- The foot of a robot arm that carries 10 kg: it holds the first joint's reducer above a moving carriage and lets eight cables in.
- Datum: centre of the underside, z up, y to the rear.
- Carriage: M16 threads at (±130, ±130); 12 mm dowels at (140, 88) and (−140, −75), standing 12 mm proud, their spacing true to ±0.09 mm.
- Reducer, at z = 213: 100 mm spigot, nine M12 threads on a 150 mm circle, reached only from below; 8 mm dowel at (−75, 0); 8 mm grease inlet at (−57.5, 48.2), filled from outside through an M10 × 1 plug; 62 mm cable passage.
- Cable tube: its 81.8 mm flange sits at z = 204, under the reducer.
- Inside, under the top: M6 posts of two cable clips at (±78, 45), and two M5 earth screws at (±36, 90).
- Zero gauge: a 6 mm pin along x, at y = 0, z = 203, on the +x side.
- Rear connector plate, 142 × 146 mm, at y = 175, centred at z = 96.
- End stop: a 25 mm rod along x at y = 152, z = 204. It carries a 40 mm slider between two 50 mm long buffers, which push outward with 28 kN in a crash.
- 120 a year.

The reducer's screws go in from below and the cables from behind, so the base is a hollow cone, open underneath, with a connector box at its back. Sand-cast iron gives this in one piece with one core, and is stiff under the arm.

The cone's wall is about 9 mm. The top is 30 mm thick, and the M12 heads bear on spot faces 28 mm under the reducer. Foot, top and connector face are milled.

Two lugs, 29 mm thick and 53 mm wide, hold the stop rod. In a crash the lug's root sees 28,000 × 28 / (53 × 29² / 6) ≈ 105 MPa, which a grey iron of 250 MPa bears.

Two round dowel holes could jam on the ±0.09 mm. One is therefore round, and the other a slot 12.04 mm wide that points at the first. The dowels' uneven places let the arm go on one way only.

CAD program (CadQuery, mm):

```python
"""Base."""

import math
import cadquery as cq

CLEAR = {3: 3.4, 4: 4.5, 5: 5.5, 6: 6.6, 8: 9, 10: 11, 12: 13.5, 16: 17.5}  # clearance holes
PITCH = {3: 0.5, 4: 0.7, 5: 0.8, 6: 1, 8: 1.25, 10: 1.5, 12: 1.75, 16: 2, 20: 2.5}
O_GROOVE_W, O_GROOVE_DEPTH = 3.4, 1.95
IRON_PRESS = 0.02
DOWEL_L = {3: 10, 4: 12, 6: 16, 8: 20}  # a dowel clocks each link to its reducer, and stands half in either
LEAD_IN = 0.8
DRAFT = 1.5
STOCK = 3  # on the machined faces of castings
POCKET_R = 7  # in the corners of milled pockets


def level(z):
    return cq.Plane((0, 0, z), (1, 0, 0), (0, 0, 1))


def under(z):
    """A face at z that looks down."""
    return cq.Plane((0, 0, z), (1, 0, 0), (0, 0, -1))


def circle(pcd, count, start=0):
    return [(pcd / 2 * math.cos(a), pcd / 2 * math.sin(a)) for a in (math.radians(start + 360 * k / count) for k in range(count))]


def grid(dx, dy, x=0, y=0):
    return [(x + i * dx / 2, y + j * dy / 2) for i, j in ((1, 1), (-1, 1), (-1, -1), (1, -1))]


def row(pitch, count, y=0):
    return [((k - (count - 1) / 2) * pitch, y) for k in range(count)]


def from_below(points):
    """The same points on a face that looks down."""
    return [(x, -y) for x, y in points]


def line_angle(start, end):
    """Of the line between two points, from +x."""
    return math.degrees(math.atan2(end[1] - start[1], end[0] - start[0]))


STOP_STOCK = 2
LUG_R = 5
J1_ROD_D = 25
J1_ROD_Y = 152
J1_ROD_Z = 204
J1_BUFFER_D = 50
J1_BUFFER_L = 50
J1_BUFFER_PRESS = 0.5
SLIDER_W = 40
SLIDER_FOOT = 27.5
SLIDER_SHOULDER = 26
SLIDER_TOP = 62
SLIDER_PLAY = 0.5
J1_LUG_X, J1_LUG_T, J1_LUG_W, J1_LUG_TOP = SLIDER_W / 2 + J1_BUFFER_L - J1_BUFFER_PRESS, 29, 53, J1_ROD_Z + SLIDER_SHOULDER
J1_ROD_L, J1_ROD_SCREWS = 2 * (J1_LUG_X + J1_LUG_T), row(2 * J1_LUG_X + J1_LUG_T, 2, J1_ROD_Y)
ZERO_D, ZERO_DEPTH = 6, 8
BASE_W, BASE_R, BASE_PLATE_T, BASE_H = 324, 34, 24, 213
BASE_CONE = [(0, 10), (160, 10), (160, 24), (153, 29), (150, 40), (121, 196), (119, BASE_H + STOCK), (0, BASE_H + STOCK)]
BASE_ROOM = [(0, -STOCK), (143, -STOCK), (142, 36), (115.5, 176), (109.5, 183), (0, 183)]
BASE_BOX_W, BASE_BOX_Y, BASE_BOX_H, BASE_BOX_WALL = 200, 175, 178, 18
BASE_WINDOW_W, BASE_WINDOW_H, BASE_WINDOW_Z = 112, 116, 96
BASE_BOLTS, BASE_BOLT_Z, BASE_SPOT_D = grid(260, 260), 22, 34
BASE_DOWELS = [(140, 88), (-140, -75)]
BASE_DOWEL_D, BASE_DOWEL_DEPTH, BASE_SLOT_PLAY, BASE_SLOT_TRAVEL = 12, 15, 0.04, 2
BASE_HOLE, BASE_SLOT = BASE_DOWELS
BASE_SLOT_W, BASE_SLOT_TURN = BASE_DOWEL_D + BASE_SLOT_PLAY, line_angle(BASE_SLOT, BASE_HOLE)
BASE_SEAT = [(100, 5.5), (82, 9)]  # centres the reducer and holds the cable tube
BASE_O_RING = 110
TUBE_O_RING = 68
BASE_PASSAGE_D = 62
BASE_TOP = level(BASE_H)
BASE_TUBE_SEAT = level(BASE_H - BASE_SEAT[1][1])
BASE_BACK = cq.Plane((0, BASE_BOX_Y, BASE_WINDOW_Z), (-1, 0, 0), (0, 1, 0))
BASE_ZERO = cq.Plane((120, 0, BASE_H - 10), (0, 1, 0), (1, 0, 0))
BASE_STOP_FLOOR = J1_ROD_Z - SLIDER_FOOT - SLIDER_PLAY
BASE_ROD_FACE = cq.Plane((J1_ROD_L / 2 + STOCK, J1_ROD_Y, J1_ROD_Z), (0, 1, 0), (1, 0, 0))
GREASE_D, GREASE_TURN, GREASE_PCD, GREASE_DROP, GREASE_O_RING, BASE_PORT_R = 8, 140, 150, 15, 12, 120
(J1_GREASE,), (BASE_PORT_WAY,) = circle(GREASE_PCD, 1, GREASE_TURN), circle(2, 1, GREASE_TURN)
BASE_GREASE = cq.Plane((*J1_GREASE, BASE_H), (1, 0, 0), (0, 0, 1))
BASE_PORT = cq.Plane(
    (BASE_PORT_WAY[0] * BASE_PORT_R, BASE_PORT_WAY[1] * BASE_PORT_R, BASE_H - GREASE_DROP),
    (0, 0, 1),
    (*BASE_PORT_WAY, 0),
)
BASE_PORT_DEPTH, BASE_PORT_THREAD = BASE_PORT_R - GREASE_PCD / 2 + GREASE_D, 14
BASE_SCREW_Z, BASE_BOSS_Z, BASE_BOSS_D, BASE_SINK_D = 185, 180, 16, 26
BASE_SCREW_SEAT, BASE_BOSS_FACE = under(BASE_SCREW_Z), under(BASE_BOSS_Z)
BASE_CLIPS, BASE_EARTHS = row(156, 2, 45), row(72, 2, 90)
PANEL_SCREWS = grid(128, 132)
J1_CASE_D = 250
J1_CARRIER_BOLTS = circle(150, 9)
J1_CARRIER_DOWEL = [(-75, 0)]
J1_DOWEL = 8
POST_STUD = 10


def dowel_depth(d):
    return DOWEL_L[d] / 2 + 0.5


def deep(screw, engaged):
    """Depth of a blind tapped hole."""
    return math.ceil(engaged + 3 * PITCH[screw] + 0.5)


def rounded(width, length, r):
    return cq.Sketch().rect(width, length).vertices().fillet(r)


def turned(points):
    """Turned about the z axis, from (radius, z) points."""
    return cq.Workplane("XZ").polyline(points).close().revolve(360, (0, 0, 0), (0, 1, 0))


def drill(face, points, d, depth, start=0):
    """Holes into a face; start lifts their mouths off it."""
    return cq.Workplane(face).workplane(offset=start).pushPoints(points).circle(d / 2).extrude(-(depth + start))


def seat(z, steps, lead=LEAD_IN):
    """A stepped bore, (diameter, depth) from the widest, with a lead-in."""
    r = steps[0][0] / 2
    points = [(0, z), (r + lead, z), (r, z - lead)]
    for (d, depth), (then, _) in zip(steps, [*steps[1:], (0, 0)]):
        points += [(d / 2, z - depth), (then / 2, z - depth)]
    return turned(points)


def face_off(face, width, length, height=15):
    """Takes the stock off above a face."""
    return cq.Workplane(face).rect(width, length).extrude(height)


def o_ring_groove(face, bore):
    inner = bore - 0.4
    return cq.Workplane(face).circle(inner / 2 + O_GROOVE_W).circle(inner / 2).extrude(-O_GROOVE_DEPTH)


def base_as_cast():
    plate = (
        cq.Workplane("XY", origin=(0, 0, -STOCK))
        .placeSketch(rounded(BASE_W + 2, BASE_W + 2, BASE_R))
        .extrude(BASE_PLATE_T + STOCK, taper=2)
        .faces(">Z").edges().fillet(4)
    )
    # the connector box at the back
    box = (
        cq.Workplane("XY", origin=(0, BASE_BOX_Y + 5.5 - 65, -STOCK))
        .placeSketch(rounded(BASE_BOX_W + 8, 130, 11))
        .extrude(BASE_BOX_H + STOCK, taper=1.2)
        .faces(">Z").edges().fillet(6)
    )
    # the lugs of the J1 stop
    foot = BASE_BOX_H - 8
    flare = (J1_LUG_TOP - foot) * math.tan(math.radians(DRAFT))
    lug = (
        cq.Workplane("XY", origin=(J1_LUG_X + (J1_LUG_T - STOP_STOCK) / 2, BASE_BOX_Y - 2 - J1_LUG_W / 2, foot))
        .placeSketch(rounded(J1_LUG_T + STOP_STOCK + 2 * flare, J1_LUG_W + 2 * flare, LUG_R + flare))
        .extrude(J1_LUG_TOP - foot, taper=DRAFT)
        .faces(">Z").edges().fillet(4)
    )
    return plate.union(turned(BASE_CONE)).union(box).union(lug).union(lug.mirror("YZ", (0, 0, 0)))


def base_room():
    window = (
        cq.Workplane(BASE_BACK).workplane(offset=8)
        .rect(BASE_WINDOW_W, BASE_WINDOW_H).extrude(-120)
        .edges("|Y").fillet(10)
    )
    box_room = (
        cq.Workplane(BASE_BACK).workplane(offset=-BASE_BOX_WALL)
        .rect(BASE_BOX_W - 2 * BASE_BOX_WALL, BASE_WINDOW_H).extrude(-90)
        .edges("|Y").fillet(10)
    )
    passage = cq.Workplane("XY").circle(BASE_PASSAGE_D / 2).extrude(BASE_H + STOCK)
    room = turned(BASE_ROOM).union(passage).union(window).union(box_room)
    for x, y in BASE_CLIPS + BASE_EARTHS:
        room = room.cut(cq.Workplane(obj=cq.Solid.makeCone(BASE_BOSS_D / 2, BASE_BOSS_D / 2 + 1, 6, cq.Vector(x, y, BASE_BOSS_Z - 2))))
    return room


# between the lugs, open to the back
stop_pocket = (
    cq.Workplane("XY", origin=(0, J1_ROD_Y, BASE_STOP_FLOOR))
    .moveTo(-J1_LUG_X, J1_BUFFER_D / 2 + 2 * POCKET_R)
    .lineTo(-J1_LUG_X, -J1_BUFFER_D / 2)
    .threePointArc((-J1_LUG_X + POCKET_R, -J1_BUFFER_D / 2 - POCKET_R), (-J1_LUG_X + 2 * POCKET_R, -J1_BUFFER_D / 2))
    .lineTo(J1_LUG_X - 2 * POCKET_R, -J1_BUFFER_D / 2)
    .threePointArc((J1_LUG_X - POCKET_R, -J1_BUFFER_D / 2 - POCKET_R), (J1_LUG_X, -J1_BUFFER_D / 2))
    .lineTo(J1_LUG_X, J1_BUFFER_D / 2 + 2 * POCKET_R)
    .close()
    .extrude(SLIDER_TOP)
)

base = (
    base_as_cast()
    .cut(base_room())
    .cut(face_off(under(0), 500, 500))
    .cut(drill(BASE_TOP, [(0, 0)], J1_CASE_D, 0, 2 * STOCK))
    .cut(face_off(BASE_BACK, 240, 220))
    .cut(seat(BASE_H, BASE_SEAT))
    .cut(o_ring_groove(BASE_TOP, BASE_O_RING))
    .cut(o_ring_groove(BASE_TUBE_SEAT, TUBE_O_RING))
    .cut(drill(BASE_SCREW_SEAT, J1_CARRIER_BOLTS, CLEAR[12], BASE_H - BASE_SCREW_Z))
    .cut(drill(BASE_SCREW_SEAT, J1_CARRIER_BOLTS, BASE_SINK_D, 0, 8))
    .cut(drill(BASE_TOP, J1_CARRIER_DOWEL, J1_DOWEL - IRON_PRESS, dowel_depth(J1_DOWEL)))
    .cut(drill(BASE_BOSS_FACE, from_below(BASE_CLIPS + BASE_EARTHS), BASE_SINK_D, 0, 3))
    .cut(drill(BASE_BOSS_FACE, from_below(BASE_CLIPS), 6, deep(6, POST_STUD)))
    .cut(drill(BASE_BOSS_FACE, from_below(BASE_EARTHS), 5, deep(5, 10)))
    .cut(stop_pocket)
    .cut(drill(BASE_ROD_FACE, [(0, 0)], J1_ROD_D, J1_ROD_L + 2 * STOCK))
    .cut(drill(level(J1_LUG_TOP), J1_ROD_SCREWS, 8, SLIDER_SHOULDER))
    .cut(drill(BASE_GREASE, [(0, 0)], GREASE_D, GREASE_DROP))
    .cut(o_ring_groove(BASE_GREASE, GREASE_O_RING))
    .cut(drill(BASE_PORT, [(0, 0)], GREASE_D, BASE_PORT_DEPTH))
    .cut(drill(BASE_PORT, [(0, 0)], 10, BASE_PORT_THREAD, 3))
    .cut(drill(BASE_ZERO, [(0, 0)], ZERO_D, ZERO_DEPTH, 3))
    .cut(drill(level(BASE_BOLT_Z), BASE_BOLTS, CLEAR[16], BASE_BOLT_Z))
    .cut(drill(level(BASE_BOLT_Z), BASE_BOLTS, BASE_SPOT_D, 0, 6))
    .cut(drill(under(0), from_below([BASE_HOLE]), BASE_DOWEL_D, BASE_DOWEL_DEPTH))
)
for width, depth, taper in ((BASE_SLOT_W, BASE_DOWEL_DEPTH, 0), (BASE_SLOT_W + 2 * LEAD_IN, LEAD_IN, 45)):  # the slot and its lead-in
    base = base.cut(
        cq.Workplane("XY", origin=(*BASE_SLOT, 0))
        .slot2D(BASE_SLOT_TRAVEL + width, width, BASE_SLOT_TURN)
        .extrude(depth, taper=taper)
    )
base = base.cut(drill(BASE_BACK, PANEL_SCREWS, 5, deep(5, 9)))

result = base
```
